The fastest of the loose gears in a steering servo, driven straight from the motor. Heights are from its underside.

- Runs on a fixed 1.5 mm steel pin.
- It is slid into place sideways before the pin is pressed in from above. A fixed conical spigot, 3.05 mm across level with the gear's underside and 2.8 mm across at its top, 0.25 mm higher, must hold it centred until then.
- Input pinion: 10 teeth, module 0.3, 20°, shifted out 0.25 module, 9.45 mm away, height -0.35 to 1.35 mm. Ratio 5.3:1.
- Driven wheel: 48 teeth, module 0.3, 20°, shifted in 0.25 module, 9.0 mm away, height 1.7 to 3.3 mm. Ratio 4:1.
- Another gear on the same pin rests on this one at 3.8 mm. A large wheel sweeps over it at the same height, as close as 2.1 mm from the axis.
- Free radius 8.4 mm.
- 2,400 rpm on 5 V; 0.013 N·m at stall.
- 100,000 a year.

Speed matters more than strength here. At stall the small teeth carry only 0.013 / 0.0018 = 7 N, so I choose acetal, which slides well on steel and takes up little water, and mould the gear in one piece.

The ratios give a 53-tooth wheel, 1.2 mm wide, under a 12-tooth pinion. The wheel's tip radius is 8.15 mm, inside the 8.4 mm allowed.

The pinion's teeth stop at 3.4 mm, because they are 2.2 mm in radius and the large wheel sweeps over their tips at 3.8 mm. Only a slim hub of 1.4 mm radius goes on to 3.75 mm and carries the gear above.

A tapered socket 0.3 mm deep in the underside drops over the spigot with 0.1 mm of play a side. It keeps the bore in line until the pin enters. The mould's three gates are sunk into the underside so that their stubs cannot rub.

The model, in FreeCAD:

```python
"""First gear."""

import FreeCAD as App
import Part
from FreeCAD import Vector
from math import acos, asin, atan2, cos, degrees, pi, radians, sin, sqrt, tan

PLAY, LEAD_IN = 0.1, 0.3
DECK = 20.2
USUAL, STOUT = (20, 1.25, 0.65), (25, 1.2, 0.75)
SHIFT, ROOT_R = 0.25, 0.38  # in modules: pinions are shifted out and wheels in
BACKLASH = 0.13  # of each mesh, in modules; it leaves the driven wheel's nylon teeth room to swell
STAGES = [(10, 53, 0.3, 1.2, USUAL), (12, 48, 0.3, 1.6, USUAL), (10, 35, 0.4, 2.8, STOUT), (10, 32, 0.5, 5.2, STOUT)]
FACES = [stage[3] for stage in STAGES]
TIP_ROOM = 0.35
FACE_GAP, END_PLAY = 0.5, 0.1
GEAR_1_Z = DECK + TIP_ROOM
GEAR_2_Z = GEAR_1_Z + FACES[0] + FACE_GAP
GEAR_3_Z = GEAR_2_Z + FACES[1] + FACE_GAP
RUN_PLAY = 0.03
PIN_D = 1.5
PIN_LEAD_IN = 0.2
GEAR_BORE_D = PIN_D + RUN_PLAY
SPIGOT_D, SPIGOT_DEEP = 2.8, 0.3  # centres gear 1 until its pin is in
GATE_WELL_D = 1.6
GATE_WELL_DEEP = 0.3
GATE_RING_R = 3.6


def bore(d, height, lead_in):
    """The room of a through hole with a chamfered mouth at the top."""
    hole = Part.makeCylinder(d / 2, height)
    mouth = Part.makeCone(d / 2, d / 2 + lead_in, lead_in, Vector(0, 0, height - lead_in))
    return [hole, mouth]


def gate_wells(radius):
    """Three dimples in a gear's lower face, one for each pin gate."""
    floor_r = GATE_WELL_D / 2 - GATE_WELL_DEEP / 2
    return [Part.makeCone(GATE_WELL_D / 2, floor_r, GATE_WELL_DEEP, polar(radius, 120 * k)) for k in range(3)]


def polar(radius, angle):
    return Vector(radius * cos(radians(angle)), radius * sin(radians(angle)), 0)


def arc_about(centre, start, end):
    """The shorter arc about a centre from start to end."""
    middle = (start - centre) + (end - centre)
    middle.normalize()
    return Part.Arc(start, centre + middle * (start - centre).Length, end).toShape()


def toothed(teeth, module, pressure_angle, shift, addendum, z, phase=0):
    """The outline of an involute spur gear with rounded roots, and a tooth at the angle phase."""
    angle, pitch = radians(pressure_angle), module * teeth / 2
    base, tip, root = pitch * cos(angle), pitch + module * addendum, pitch - module * (1.25 - shift)

    def flank(radius, side):
        roll = acos(min(base / radius, 1))
        half = (pi / 2 + 2 * shift * tan(angle) - BACKLASH / 2) / teeth + tan(angle) - angle - tan(roll) + roll
        return polar(radius, side * degrees(half))

    round_r = module * ROOT_R
    round_ring = root + round_r  # the centres of the root fillets lie on it
    radial_foot = base - root > round_r
    start = base if radial_foot else root - module / 20
    knee = start + (tip - start) / 3

    tooth = [arc_about(Vector(), flank(tip, -1), flank(tip, 1))]
    for side in (-1, 1):
        foot = flank(start, side)
        lower = Part.Arc(foot, flank(0.6 * start + 0.4 * knee, side), flank(knee, side)).toShape()
        upper = Part.Arc(flank(knee, side), flank(0.6 * knee + 0.4 * tip, side), flank(tip, side)).toShape()
        descent = [upper]  # from the tip down to the root
        if radial_foot:
            # The fillet touches the straight foot of the flank
            foot_angle = atan2(foot.y, foot.x)
            bearing = degrees(foot_angle + side * asin(round_r / round_ring))
            centre = polar(round_ring, bearing)
            touch = polar(sqrt(round_ring**2 - round_r**2), degrees(foot_angle))
            descent += [lower, Part.LineSegment(foot, touch).toShape()]
        else:
            # The fillet touches the lower arc of the flank from outside
            middle, radius = lower.Curve.Center, lower.Curve.Radius
            reach = middle.Length
            spread = acos((round_ring**2 + reach**2 - (radius + round_r) ** 2) / (2 * round_ring * reach))
            bearing = degrees(atan2(middle.y, middle.x) + side * spread)
            centre = polar(round_ring, bearing)
            touch = middle + (centre - middle) * (radius / (radius + round_r))
            descent.append(arc_about(middle, flank(knee, side), touch))
        descent.append(arc_about(centre, touch, polar(root, bearing)))
        tooth = tooth[::-1] + descent

    gap = arc_about(Vector(), polar(root, bearing), polar(root, 360 / teeth - bearing))
    edges = []
    for k in range(teeth):
        for edge in tooth + [gap]:
            edges.append(edge.rotated(Vector(), Vector(0, 0, 1), phase + 360 * k / teeth))
    outline = Part.Face(Part.Wire(edges))
    return outline.translated(Vector(0, 0, z))


def wheel_of(stage, z):
    """A tooth faces the motor end."""
    _, teeth, module, _, (angle, _, addendum) = STAGES[stage]
    return toothed(teeth, module, angle, -SHIFT, addendum, z)


def pinion_of(stage, z):
    """Gaps face both ways along X; a tooth of the driven wheel enters the one at +X, toward the motor."""
    teeth, _, module, _, (angle, addendum, _) = STAGES[stage]
    return toothed(teeth, module, angle, SHIFT, addendum, z, 180 + 180 / teeth)


# A thin wheel under its pinion, a thrust hub for the gear above, and a socket for the fixed spigot
height, teeth_top = GEAR_3_Z - END_PLAY / 2 - GEAR_1_Z, GEAR_2_Z + FACES[1] + END_PLAY - GEAR_1_Z
socket_r = SPIGOT_D / 2 + PLAY
wheel = wheel_of(0, 0).extrude(Vector(0, 0, FACES[0]))
pinion = pinion_of(1, FACES[0]).extrude(Vector(0, 0, teeth_top - FACES[0]))
hub = Part.makeCylinder(GEAR_BORE_D / 2 + 2 * LEAD_IN, height)
gear = wheel.fuse(pinion).fuse(hub).removeSplitter()

socket = Part.makeCone(socket_r + SPIGOT_DEEP / 2, socket_r, SPIGOT_DEEP)
for room in bore(GEAR_BORE_D, height, PIN_LEAD_IN) + [socket] + gate_wells(GATE_RING_R):
    gear = gear.cut(room)

result = gear.removeSplitter()
Part.show(result)
```
